We need the body of a robot arm's shoulder joint, 800 a year. Measure from its turning seam: z along the axis, y toward a side branch.

- A Ø92 × 15 output bearing starts at z = 5. Its outer ring has eight M4 screw holes on Ø83, from 0°, and a protruding 3 mm dowel at 11.25°. The ring is bedded in flange sealant on both faces. A 58 × 68 × 4 lip seal sits ahead of it.
- Gear and motor, Ø95.84, enter from the rear and reach forward to z = 18, round the bearing.
- The cap's rim crosses the axis at z = 96 and climbs 18° toward the branch, over foam squeezed to 1 mm.
- The next link's axis is at z = 57, its seam at y = 78. It brings a Ø92 spigot, 15 long, with a 1 mm O-ring round its tip, a 3 mm dowel 41.5 off its axis, on the cap side, and twelve blind radial M5 threads 7.75 from the seam, the first 15° from the dowel. A 0.5 mm cover strip ends flush at Ø104.

A 4 mm cable passes into the branch. Peak torque is 204 N m. Water jets reach the outside.

The body must join two crossing axes stiffly and stay tight. A T with a hollow inside suits sand casting in A356 round one core; 800 a year doesn't justify a metal die. Only the bores, faces, strip seat and holes are machined, and the outside is painted.

The barrel is Ø106 over a Ø96 bore, which leaves 5 mm of wall. A 5 mm front wall takes the countersunk M4 screws and clamps the bearing's outer ring. The bearing's dowel gets a radial slot, so it clocks the ring without fighting the Ø92.02 seat that centres it. Slot and screw holes pass through the wall outside the lip seal, and the ring's sealant shuts them against water.

The branch has a 5.5 mm socket wall round the spigot. At peak torque each M5 screw carries 204 / 0.046 / 12 = 370 N. The Ø74 throat stays as cored and leaves a floor for the dowel and, outside it, for the O-ring, which stops what water comes in by the seam and the M5 holes. The fillet between branch and barrel grows from 6 mm at the front to 60 mm at the flanks, where the two nearly equal cylinders meet.

CAD program (build123d, mm):

```python
"""Shoulder housing."""

from collections import namedtuple
from dataclasses import dataclass
from functools import cache
from math import cos, radians, sin, sqrt
from build123d import *

SEAM = 0.5  # gap between two links
LEAD = 0.5  # lead-in chamfer
LOCATE = 0.01  # play of the pilots that centre a strain wave gear, and of a bearing's sliding ring
BAND_THICK = 0.5
PITCH = {2: 0.4, 2.5: 0.45, 3: 0.5, 4: 0.7, 5: 0.8, 6: 1, 8: 1, 12: 1, 20: 1.5}
CLEARANCE = {2: 2.4, 2.5: 2.9, 3: 3.4, 4: 4.5, 5: 5.5, 6: 6.6, 8: 9}
FLAT_HEAD = 2.24  # ISO 10642: head over shank
SUNK, SUNK_ROUND = 0.1, 0.3  # a countersunk head under a flat face, and under a round one
DRILL_POINT = 0.3  # height of a 118 degree point over its diameter
Screws = namedtuple("Screws", "count m length circle")
Ball = namedtuple("Ball", "name bore outside")


@dataclass(frozen=True)
class Size:
    """One size of joint. z runs from the turning seam toward the cap, y toward the housing's branch."""

    name: str
    radius: float  # of the housing
    neck: float  # radius of the link that takes the output
    band: float
    cap_height: float
    cap_wall: float
    seam_slant: float
    top_slant: float
    disc: float
    post_circle: float  # the cap's screws
    cap_boss: float
    small: float  # thread of posts and cap screws
    bore: float
    spigot: float
    throat: float
    spigot_bore: float  # of a cast spigot: the rim screws' holes stay blind
    rim_screws: Screws
    dowel: float
    hub: float
    seal: float
    cross: tuple  # crossed roller bearing: bore, outside, width, parting of the rings
    hub_screws: Screws
    hub_dowels: Screws
    race_screws: Screws
    gear_size: int
    gear: float  # outside of circular spline and stator
    spline: float
    pilot: tuple  # of the circular spline: diameter and length
    cup: float
    boss: float  # diameter of the flexspline's boss
    gear_screws: Screws
    plate: float
    case_screws: Screws
    motor: float
    winding: float
    rotor: tuple
    ball: Ball  # behind the rotor
    front_ball: Ball
    tube_ball: Ball  # between rotor shaft and output tube
    tube_bore: float
    brake: tuple  # outside, length, screw circle
    post: float
    rear_screws: tuple  # lengths: the brake's own, and the board's, which pass through the brake
    loom: float
    lead: tuple  # the motor's: diameter, and length over the board
    poles: tuple  # of the loom's and the motor's sockets
    ratings: tuple  # motor and brake, N m
    grams: tuple  # stator, rotor, brake


LARGE = Size("Large", radius=53, neck=52, band=15, cap_height=27, cap_wall=2.5, seam_slant=18, top_slant=8, disc=80, post_circle=88,
             cap_boss=13, small=3, bore=96, spigot=92, throat=74, spigot_bore=66, rim_screws=Screws(12, 5, 12, 0), dowel=3, hub=58, seal=68,
             cross=(20, 92, 15, 63), hub_screws=Screws(8, 6, 35, 30), hub_dowels=Screws(2, 4, 24, 34), race_screws=Screws(8, 4, 30, 83),
             gear_size=25, gear=85, spline=10, pilot=(67, 3), cup=63.5, boss=40, gear_screws=Screws(8, 4, 25, 75), plate=6, case_screws=Screws(3, 3, 10, 0),
             motor=26, winding=6.5, rotor=(52, 61), ball=Ball("6706", 30, 37), front_ball=Ball("6706", 30, 37), tube_ball=Ball("6703", 17, 23), tube_bore=15,
             brake=(72, 10, 62), post=5, rear_screws=(14, 22), loom=4, lead=(3, 38), poles=(10, 10), ratings=(1.67, 2.5), grams=(400, 70, 240))
WALL = 5
SEAL_WIDTH = 4
GASKET_GAP = 1
COLLAR = 2


@dataclass(frozen=True)
class Housing:
    """A T-shaped casting: the branch's axis lies `at` behind the seam and ends at `branch`; the cap's rim crosses the axis at `rim`."""

    name: str
    size: Size
    at: float
    branch: float
    rim: float
    blends: tuple  # radius between barrel and branch: toward the seam, at the flanks, toward the cap
    gear_set: str
    gear_length: float
    torque: tuple  # rated and peak, N m
    loom_way: tuple  # y and z at which the loom turns on its way into the branch


SHOULDER_HOUSING = Housing("Shoulder housing", LARGE, 57, 78, 96, (6, 60, 9), "Large", 34, (125, 204), ((42, 95), (52, 80), (52, 57)))
PIN_PLAY = 0.03
Hole = namedtuple("Hole", "kind at along d depth sink through", defaults=(0, False))
UP, DOWN = Vector(0, 0, 1), Vector(0, 0, -1)


def polar(radius, angle, z=0):
    return Vector(radius * cos(radians(angle)), radius * sin(radians(angle)), z)


def angles(count, start=0):
    return [start + 360 * k / count for k in range(count)]


def pattern(screws, z, start=0):
    return [polar(screws.circle / 2, a, z) for a in angles(screws.count, start)]


def frame(parent, origin, z, y):
    return parent * Location(Plane(origin, x_dir=Vector(y).cross(Vector(z)), z_dir=z))


def point(place, *at):
    return (place * Pos(*at)).position


def way(place, *along):
    return point(place, *along) - place.position


def facing(at, z):
    return Location(Plane(at, z_dir=z))


def moved(holes, place):
    return [h._replace(at=point(place, h.at), along=way(place, h.along)) for h in holes]


def outline(corners, plane=Plane.XY):
    """A face through the corners; a third number rounds that corner."""
    face = Face(Wire.make_polygon([c[:2] for c in corners]))
    for x, y, radius in (c for c in corners if len(c) > 2):
        face = face.fillet_2d(radius, [face.vertices().sort_by_distance((x, y, 0))[0]])
    return plane * face


def section(corners):
    """Half a section through a round piece: radius and z."""
    return outline(corners, Plane.XZ)


def drilled_depth(hole):
    """How deep the drill goes at its full diameter, and that diameter."""
    if hole.kind == "tapped":
        return hole.depth + (0 if hole.through else 2 * PITCH[hole.d]), hole.d - PITCH[hole.d]
    if hole.kind == "reamed":
        return hole.depth + (0 if hole.through else 0.6), hole.d - 0.2
    return hole.depth, hole.d


def cutter(hole):
    """The room that a hole takes. Kinds: plain, flat (bottomed), tapped, reamed."""
    r, (deep, core) = hole.d / 2, drilled_depth(hole)
    mouth = [(0, -0.5), (hole.sink / 2 + 0.5, -0.5), (r, hole.sink / 2 - r)] if hole.sink else [(0, -0.5), (r, -0.5)]
    if hole.through or hole.kind == "flat":
        floor = [(r, hole.depth), (0, hole.depth)]
    else:
        floor = [(r, hole.depth), *([(core / 2, hole.depth), (core / 2, deep)] if deep > hole.depth else []), (0, deep + DRILL_POINT * core)]
    return facing(hole.at, hole.along) * Solid.revolve(section(mouth + floor), 360, Axis.Z)


def cutters(holes):
    return [cutter(h) for h in holes]


def countersunk(at, along, m, depth, sunk=SUNK):
    return Hole("plain", at, along, CLEARANCE[m], depth, FLAT_HEAD * m + 2 * sunk, True)


Slot = namedtuple("Slot", "start end along width depth")


def slot(middle, lengthwise, along, length, width, depth):
    half = Vector(lengthwise) * (length - width) / 2
    return Slot(Vector(middle) - half, Vector(middle) + half, Vector(along), width, depth)


def slot_cutter(k):
    with BuildPart() as room:
        with BuildSketch(Plane((k.start + k.end) / 2, k.end - k.start, k.along)):
            SlotCenterToCenter((k.end - k.start).length, k.width)
        extrude(amount=k.depth)
    return room.part


DOWEL_ANGLE, DOWEL_LENGTH = 270, 8
DOWEL_FLOAT = 0.6  # by which a clocking dowel's slot is longer than wide


def dowel_slot(s, at, along, depth):
    """It points to the axis: the pilot centres, and the dowel only clocks."""
    width = s.dowel + PIN_PLAY
    return slot(at, Vector(at.X, at.Y).normalized(), along, width + DOWEL_FLOAT, width, depth)


def band_seat(s):
    return s.neck - BAND_THICK


def rim_angles(s):
    return angles(s.rim_screws.count, DOWEL_ANGLE + 180 / s.rim_screws.count)


def rim_height(s):
    return -(s.band + SEAM) / 2


def dowel_place(s):
    """In the middle of the socket's floor, one and a half diameters from spigot and throat."""
    return polar((s.spigot + s.throat) / 4, DOWEL_ANGLE, -s.band)


def socket_holes(s):
    """In the link that takes a spigot; z = 0 is the seam."""
    wall = band_seat(s) - s.spigot / 2 + 1
    return [*(countersunk(polar(band_seat(s), a, rim_height(s)), polar(-1, a), s.rim_screws.m, wall, SUNK_ROUND) for a in rim_angles(s)),
            Hole("reamed", dowel_place(s), DOWN, s.dowel + PIN_PLAY, DOWEL_LENGTH / 2 - 0.5)]


def socket_cuts(s):
    """What is machined off a link's end: its face, the bore for the spigot, and the band's seat."""
    out, seat, bore = s.neck + 4, band_seat(s), s.spigot / 2
    return [(0, -s.band), (bore, -s.band), (bore, -SEAM - LEAD), (bore + LEAD, -SEAM), (seat, -SEAM), (seat, -s.band), (out, -s.band), (out, 10), (0, 10)]


def slant(z, angle):
    """A plane that crosses the axis at z and rises toward the branch."""
    return Plane((0, 0, z), x_dir=(1, 0, 0), z_dir=(0, -sin(radians(angle)), cos(radians(angle))))


def mouth(h):
    """The seam of the joint that the housing's branch takes."""
    return frame(Location(), (0, h.branch, h.at), (0, 1, 0), (0, 0, -1))


def rim_plane(h):
    return slant(h.rim, h.size.seam_slant).offset(-GASKET_GAP)


def blended_branch(h, length):
    """The branch, with a fillet into the barrel that widens toward the flanks."""
    barrel, neck, (front, flank, rear) = h.size.radius - 0.25, h.size.neck, h.blends
    meridians = []
    for a in angles(48):
        c, s = cos(radians(a)), sin(radians(a))
        r = (rear if s > 0 else front) * (1 - c**4) + flank * c**4
        centre = Vector((neck + r) * c, sqrt((barrel + r) ** 2 - ((neck + r) * c) ** 2), h.at + (neck + r) * s)
        start, end = Vector(-centre.X, -centre.Y, 0).normalized(), Vector(-c, 0, -s)
        arc = [centre + (start * (1 - k / 4) + end * (k / 4)).normalized() * r for k in range(5)]
        meridians.append([Vector(arc[0].X, -2, arc[0].Z), *arc, Vector(arc[-1].X, length, arc[-1].Z)])
    wires = [Wire([Edge.make_spline(row, periodic=True, parameters=list(range(len(row) + 1)))]) for row in zip(*meridians)]
    sides = [Shell.make_loft(wires[:2], True), Shell.make_loft(wires[1:-1]), Shell.make_loft(wires[-2:], True)]
    return Solid(Shell([Face(wires[0]), *(f for side in sides for f in side.faces()), Face(wires[-1])])).fix()


@cache
def housing_skin(h, stock=0):
    """The outside, with stock on the three machined ends."""
    s = h.size
    with BuildPart() as skin:
        with Locations((0, 0, -30)):
            Cylinder(s.radius, h.rim + 80, rotation=(0, 0, -90), align=(Align.CENTER, Align.CENTER, Align.MIN))
        add(blended_branch(h, h.branch + stock))
        split(bisect_by=Plane.XY.offset(-stock))
        split(bisect_by=rim_plane(h).offset(stock), keep=Keep.BOTTOM)
    return skin.part


def branch_throat(h):
    """It stays as cored."""
    return Solid.make_cylinder(h.size.throat / 2, h.branch, Plane((0, 0, h.at), x_dir=(0, 0, -1), z_dir=(0, 1, 0)))


def housing_bore(h):
    s = h.size
    seat, race, shoulder = race_end(s) - COLLAR - 1, (s.cross[1] + 2 * LOCATE) / 2, s.seal / 2 - 0.7  # the shoulder bears on the outer ring alone
    return [(s.seal / 2 + LEAD, 0), (s.seal / 2, LEAD), (s.seal / 2, SEAL_WIDTH), (shoulder, SEAL_WIDTH), (shoulder, WALL),
            (race, WALL), (race, seat - 2 * LEAD), (race + 2 * LEAD, seat), (s.bore / 2, seat), (s.bore / 2, h.rim + s.radius)]


def race_dowel(s, z):
    """It clocks housing, output bearing and gear ring."""
    return polar(s.race_screws.circle / 2, 90 / s.race_screws.count, z)


def housing_holes(h):
    s = h.size
    return [*(countersunk(at, UP, s.race_screws.m, WALL + 0.2) for at in pattern(s.race_screws, 0)), *moved(socket_holes(s), mouth(h))]


def housing_slot(s):
    return dowel_slot(s, race_dowel(s, 0), UP, WALL + 0.2)


@cache
def housing(h):
    bore = housing_bore(h)
    with BuildPart() as piece:
        add(housing_skin(h))
        add(branch_throat(h), mode=Mode.SUBTRACT)
        revolve(section([(0, 0), *bore, (0, bore[-1][1])]).rotate(Axis.Z, -90), Axis.Z, mode=Mode.SUBTRACT)
        revolve(mouth(h) * section(socket_cuts(h.size)), Axis((0, 0, h.at), (0, 1, 0)), mode=Mode.SUBTRACT)
        add([*cutters(housing_holes(h)), slot_cutter(housing_slot(h.size))], mode=Mode.SUBTRACT)
    return piece.part


def race_end(s):
    return WALL + s.cross[2]


result = housing(SHOULDER_HOUSING)
```
